Hospital floors must not show where a delivery robot has been. This is the tread of its two driven wheels, which also steer by turning against each other on the spot.

- The metal wheel's rim is 126 mm in diameter and 45 mm wide.
- The axle runs 75 mm above the floor.
- Load is 970 N a wheel; peak drive torque is 55 N m, in both directions.
- A spring's seat stands 3 mm inboard of the rim's inner face, so nothing may bulge that way.
- It crosses lift sills, and runs on wet floors and over traces of oil and cleaning agents.
- It leaves no marks.
- The wheel may be replaced as a whole.
- 600 a year.

Torque reverses at every turn, and a stretched-on ring could creep round the rim. The rim is therefore blasted and coated with a bonding agent, and the tyre is pressed and cured directly on it, which bonds it over the whole rim. At 55 N m the bond carries 873 N. Over the rim's 17,800 mm² that averages 0.05 MPa, but the floor pulls at the contact patch, and the shear gathers above it. Even if 30 mm of the rim's girth took it all, on 1,350 mm², it would be 0.65 MPa; a sound bond of rubber to metal holds several MPa.

The material is a grey, non-marking NBR, which withstands oil. Grip on wet floors still has to be tested.

Axle height and rim leave 12 mm of rubber, for an outside diameter of 150 mm. The tread uses the rim's full 45 mm and goes no wider, because of the spring seat 3 mm away. Its shoulders are rounded to 6 mm, so that no sharp edge is torn when the wheel scrubs round on the spot or meets a sill at an angle.

The tread is plain, and the mould parts round its middle.

The model, in CadQuery:

```python
"""Tyre."""

import cadquery as cq

WHEEL_D = 150
CORE_D = 126
WHEEL_W = 45

result = (
    cq.Workplane("XY")
    .circle(WHEEL_D / 2)
    .extrude(WHEEL_W)
    .edges("%CIRCLE")
    .fillet(6)
    .cut(cq.Workplane("XY").circle(CORE_D / 2).extrude(WHEEL_W))
)
```
